Four of these keys stop a lathe's driven tool holder from twisting on its turret. Each sits in a housing slot 15 mm wide and 7.5 mm deep, and stands 4.5 mm above the housing face to enter a 15 mm turret slot.

The housing slots form a cross centred on the shank's axis. They open at the housing's sides, 41.5 mm out on one pair and 37.5 mm on the other. A washer round the shank reaches 26.6 mm out. The housing may be drilled 10 mm below the slot floor.

The worst cut pushes with 3,125 N, 126 mm from the shank's axis: 394 N m, either way. Assume the keys take it all. They work among coolant and chips and slide into the turret at every mounting. At overhaul they come out, so that levers can use the slots. One design must suit all four places; we need 4,000 a year.

The flanks do the work, so the key is milled from C45 flat bar, hardened to 45 HRC against wear at each mounting, and ground to 15 mm h6. Its height is 7.5 + 4.5 = 12 mm.

A length of 10.5 mm suits all four places: on the shorter pair the key ends 27 mm from the axis, 0.4 mm clear of the washer. The keys' middles lie 36.25 and 32.25 mm out, so each bears 394,000 / (2 x 36.25 + 2 x 32.25) = 2,880 N. Over 4 x 9.7 mm, without the chamfers at the top and the inner corners, that is 74 MPa, which is light for hardened C45.

With sharp top edges the flanks would bear over the full 4.5 mm, at 66 MPa, but the key would have no lead-in to a turret slot of its own width. So both flanks have a chamfer of 0.5 mm x 45 degrees along the top.

One M5 cap screw makes the key removable. Its 5 mm head lies in a recess 9 mm wide and 5.2 mm deep, so it stays below the top. The hole is 6.5 mm from the outer end, which leaves 2 mm of wall there. Toward the shank the 8.5 mm head needs 4.25 mm and has 4, so the recess is open on that side.

The model, in build123d:

```python
"""Locating key. Origin: the middle of its outer end, on the slot's floor."""

from build123d import *

KEY_W, KEY_L, KEY_PROUD, KEY_SUNK, KEY_CORNER, KEY_LEAD = 15, 10.5, 4.5, 7.5, 0.8, 0.5
KEY_SCREW, KEY_HOLE, KEY_RECESS, KEY_RECESS_DEPTH = 6.5, 5.5, 9, 5.2

with BuildPart() as key:
    with BuildSketch() as plan:
        Rectangle(KEY_L, KEY_W, align=(Align.MAX, Align.CENTER))
        chamfer(plan.vertices().group_by(Axis.X)[0], KEY_CORNER)
    extrude(amount=KEY_SUNK + KEY_PROUD)
    chamfer(key.edges().group_by(Axis.Z)[-1].filter_by(Axis.X), KEY_LEAD)  # lead-in to the turret's slot
    with Locations((-KEY_SCREW, 0)):
        Hole(KEY_HOLE / 2)
    with BuildSketch(Plane.XY.offset(KEY_SUNK + KEY_PROUD)):  # the head's recess opens toward the shank
        SlotCenterPoint((-KEY_L, 0), (-KEY_SCREW, 0), KEY_RECESS)
    extrude(amount=-KEY_RECESS_DEPTH, mode=Mode.SUBTRACT)

result = key.part
```
